A sliding cover on a 3 kV gel tank carries a contact that joins the user's lead to the tank. A standard 4 mm sprung plug, its pin 19 mm long, enters from above; a fixed 4 mm sprung pin enters level from the front by 9.3 mm each time the cover is shut. The level axis lies 6 mm above the contact's underside, and the upright axis 20 mm behind its front end. The contact is bedded in a plastic pocket with round ends, 25.5 x 10.5 mm in plan and 32 mm deep. It carries under 0.1 A in damp, salty air. Two per tank make 400 a year.

Both pins bring their own springs, so the contact can be a solid block with two smooth bores. I saw it from round-edged brass bar, 25 x 10, in 20 mm lengths. That section already fits the pocket with 0.25 mm all round for the bedding, and leaves only the holes to cut. C360 drills and reams cleanly.

The upright bore goes through all 20 mm, so the 19 mm pin seats fully. The level bore is 14 deep for 9.3 mm of engagement, and stops 4 mm short of the upright one, so the two pins can't touch. Both are reamed to 4.03, close enough for the springs to press all round, and countersunk to 5.5 so a slightly misplaced pin finds its way in.

Tumbling takes off the burrs. Nickel and then gold plating keep the contact faces from tarnishing in the salty air.

The part in CadQuery (millimetres):

```python
"""Socket. Round-edged flat bar, with an upright bore for the lead's plug and a level one for the terminal.

The origin is on the underside, midway along the 25 mm length; the front end is at y = -12.5.
"""

import cadquery as cq

PIN_DROP = 26
SOCKET_D, SOCKET_MOUTH, SOCKET_L, SOCKET_W, SOCKET_H, CROSS_DEPTH = 4.03, 5.5, 25, 10, 20, 14
HOLDER_H = 35
HOLDER_FLOOR = 3
BORE_Y = (SOCKET_L - SOCKET_W) / 2
CROSS_Z = HOLDER_H - HOLDER_FLOOR - PIN_DROP


def upright(x, y, z):
    """A workplane at y that faces the front (-Y), so that holes run to the rear."""
    return cq.Workplane("XZ", origin=(x, y, z))


mouth = upright(0, -SOCKET_L / 2, CROSS_Z)
socket = (
    cq.Workplane("XY")
    .slot2D(SOCKET_L, SOCKET_W, 90)
    .extrude(SOCKET_H)
    .copyWorkplane(cq.Workplane("XY", origin=(0, BORE_Y, SOCKET_H)))
    .cskHole(SOCKET_D, SOCKET_MOUTH, 90, SOCKET_H)
    .copyWorkplane(mouth)
    .cskHole(SOCKET_D, SOCKET_MOUTH, 90, CROSS_DEPTH)
)

result = socket
```
